In a cement mixer's motor case, a ribbed belt with eight PJ ribs, 18.7 mm wide and 3.5 mm thick, runs from a 32 mm motor pulley to this one, 204 mm above it. The speed must drop about five times, and the driven shaft takes about 20 Nm. That shaft is 17 mm across with a 5 x 5 x 20 mm key. The hub fills 34 mm between a ball bearing's inner ring, which it may touch only up to 24 mm diameter, and a circlip. The cover's roof is 86 mm above the shaft's axis.

Five times 32 mm gives a 160 mm rim, and with the belt on it the radius is 83.5 mm, just under the roof. The belt wraps about 218 degrees of this pulley, enough to grip a plain rim, so only the motor pulley needs grooves.

That makes it a simple die casting in aluminium A380, parted at mid-width. The draft takes the rim from 160 mm in the middle to 159.5 mm at the edges, a slight crown that centres the belt. The rim is 30 mm wide and leaves over 5 mm each side for wander.

Rim and web are both 4 mm thick, so they cool evenly, and six 36 mm holes lighten the web. The hub narrows to 24 mm at its ends to touch only the bearing's inner ring. Bore and keyway are cut afterwards; the key presses with about 2,400 N / 30 mm² = 80 MPa, which the alloy stands.

CAD program (FreeCAD, mm):

```python
"""Large pulley."""

import math

import FreeCAD as App
import Part
from FreeCAD import Vector

PINION_BOSS = 24
PULLEY_D, PULLEY_W, PULLEY_L, PULLEY_HUB, PULLEY_WALL = 160, 30, 34, 29, 4
SHAFT_D = 17
KEY = 5
KEYWAY = 2.3


def turned(*outline):
    """The solid of an outline of (diameter, z) about the z axis."""
    points = [Vector(d / 2, 0, z) for d, z in outline]
    face = Part.Face(Part.makePolygon(points + points[:1]))
    return face.revolve(Vector(0, 0, 0), Vector(0, 0, 1), 360)


def keyed_bore(d, length):
    keyway = Part.makeBox(d / 2 + KEYWAY, KEY, 2 * length, Vector(0, -KEY / 2, -length))
    return Part.makeCylinder(d / 2, 2 * length, Vector(0, 0, -length)).fuse(keyway)


def pulley_casting():
    """Parted at z = 0; the draft crowns the flat rim, on which the belt's ribs run."""
    web, rim, hub, inside = PULLEY_WALL / 2, PULLEY_W / 2, PULLEY_L / 2, PULLEY_D - 2 * PULLEY_WALL
    half = turned(
        (SHAFT_D - 1.5, 0), (PULLEY_D, 0), (PULLEY_D - 0.5, rim), (inside + 0.5, rim),
        (inside, web + 2), (inside - 4, web), (PULLEY_HUB + 5, web), (PULLEY_HUB + 1, web + 2),
        (PULLEY_HUB, hub - 1), (PINION_BOSS, hub), (SHAFT_D - 0.6, hub),
    )
    depth = web + 0.1
    windows = []
    for angle in range(30, 390, 60):
        a = math.radians(angle)
        centre = Vector(math.cos(a), math.sin(a), 0) * (PULLEY_D * 0.3)
        windows.append(Part.makeCone(18, 18 + depth * math.tan(math.radians(3)), depth, centre))
    half = half.cut(windows)
    return half.fuse(half.mirror(Vector(0, 0, 0), Vector(0, 0, 1)))


result = pulley_casting().cut(keyed_bore(SHAFT_D, PULLEY_L)).removeSplitter()
Part.show(result)
```
